In a welding arm's forearm drive, this part takes the torque of a servo motor, 3.7 N m at peak, to a 9 mm wide HTD 5M belt that runs to a 44-tooth pulley; the motor must turn 44/28 times as fast as that pulley. Measured from the motor's face, the shaft is 14 mm across and 30 mm long, with a 5 mm key from 11.4 to 28 mm that stands 2.5 mm proud, and the belt's middle runs at 28.8 mm. The part goes in on its motor through a 56 mm hole and pushes, free end first, into the waiting belt loop, and the other pulley has a flange only on the side away from the motor; it runs dry in a closed housing, and 150 are needed a year.

The ratio fixes 28 teeth, which makes the toothed part 43.4 mm across.

A flange at the free end would stop the pulley from entering the belt loop. So there is one flange, on the motor's side, 48.4 mm across, which still passes the 56 mm hole. With the other pulley's flange on the far side, the belt can't wander off either way. The free end is chamfered to lead the belt on. The teeth are 12 mm wide for a 9 mm belt.

The belt runs close to the shaft's end, so a 30 mm hub reaches back toward the motor to find the key. An M4 set screw in the hub holds the pulley along the shaft. At peak, 3.7 N m at 7 mm is 530 N on 16.6 × 2.5 mm of key: 13 MPa, little for 6061-T6.

It is turned from bar, the tooth grooves are milled and the keyway is broached.

The model, in build123d:

```python
"""J4 motor pulley. z = 0 is the belt's middle: the motor's face lies at z = -28.8, and the free end points to +z."""

import math
from collections import namedtuple
from build123d import *

PITCH = {3: 0.5, 4: 0.7, 5: 0.8, 6: 1, 8: 1.25, 10: 1.5, 12: 1.75, 16: 2, 20: 2.5}
Motor = namedtuple("Motor", "frame length flange pilot pilot_h circle m shaft shaft_len key")
M60 = Motor(60, 130, 8, 50, 3, 70, 5, 14, 30, 5)
BELT_PITCH = 5
PITCH_LINE = 0.57
GROOVE = 3.175
GROOVE_DEPTH = 2.18
TOOTH_TIP = 0.48
J4_TEETH = (44, 28)


def polar(r, angle):
    return r * math.cos(math.radians(angle)), r * math.sin(math.radians(angle))


def spun(profile, plane=Plane.XY):
    """A body of revolution about the plane's normal, from (radius, height) corners."""
    return Solid.revolve(Face(Wire.make_polygon([(r, 0, z) for r, z in profile])), 360, Axis.Z).moved(plane.location)


def block(x0, x1, y0, y1, z0, z1):
    return Solid.make_box(x1 - x0, y1 - y0, z1 - z0, Plane((x0, y0, z0)))


def cut(solids):
    add(solids, mode=Mode.SUBTRACT)


def tapped(plane, points, m, depth, through=False):
    """Threads at their major diameter; a blind one has two pitches of tap drill under it."""
    core, end = round(m - PITCH[m] + 0.01, 1) / 2, -depth - 2 * PITCH[m]
    profile = [(0, 0), (m / 2, 0), (m / 2, -depth)] + ([(0, -depth)] if through else [(core, -depth), (core, end), (0, end - 0.6 * core)])
    cut([spun(profile, plane.shift_origin(plane.from_local_coords((*p, 0)))) for p in points])


def turned(profile):
    """Revolves (radius, z) corners about z."""
    with BuildSketch(Plane.XZ) as sketch:
        Polygon(*profile, align=None)
    revolve(sketch.sketch, Axis.Z)


def keyway(width, to, z0, z1):
    cut(block(0, to, -width / 2, width / 2, z0, z1))


def pulley_r(teeth):
    return teeth * BELT_PITCH / (2 * math.pi) - PITCH_LINE


def groove_corners(teeth):
    """Of the groove on +x: its centre, and on its +y side the centre of the tip radius."""
    r, reach = pulley_r(teeth), GROOVE / 2 + TOOTH_TIP
    centre, tip = r - GROOVE_DEPTH + GROOVE / 2, r - TOOTH_TIP
    return Vector(centre, 0), Vector(*polar(tip, math.degrees(math.acos((centre ** 2 + tip ** 2 - reach ** 2) / (2 * centre * tip)))))


def grooved(teeth, top, width):
    """HTD tooth grooves with rounded tips, down from the pulley's end."""
    centre, tip = groove_corners(teeth)
    outward, inward = tip.normalized(), (centre - tip).normalized()
    side = [tip + outward * 2, *(tip + way.normalized() * TOOTH_TIP for way in (outward, outward + inward, inward))]
    other = [Vector(p.X, -p.Y) for p in side]
    edges = [Edge.make_line(side[0], other[0]), Edge.make_three_point_arc(side[3], centre - Vector(GROOVE / 2, 0), other[3])]
    edges += [edge for s in (side, other) for edge in (Edge.make_line(*s[:2]), Edge.make_three_point_arc(*s[1:]))]
    groove = Solid.extrude(Face(Wire.combine(edges)[0]), (0, 0, width + 1)).moved(Pos(0, 0, top - width))
    cut([groove.rotate(Axis.Z, 360 * k / teeth) for k in range(teeth)])


def radial(r, z, angle=0):
    """The plane of a set screw on a hub."""
    return Plane((*polar(r, angle), z), (0, 0, 1), (*polar(1, angle), 0))


r, bore = pulley_r(J4_TEETH[1]), M60.shaft / 2
with BuildPart() as pulley:
    turned([(bore + 0.5, -18), (14.5, -18), (15, -17.5), (15, -8), (r + 2.5, -8), (r + 2.5, -6), (r, -6), (r, 4.5), (r - 1.5, 6), (bore + 0.5, 6), (bore, 5.5), (bore, -17.5)])
    grooved(J4_TEETH[1], 6, 12)
    keyway(M60.key, bore + 2.8, -18, 6)
    tapped(radial(15, -13, 90), [(0, 0)], 4, 9, through=True)

result = pulley.part
```
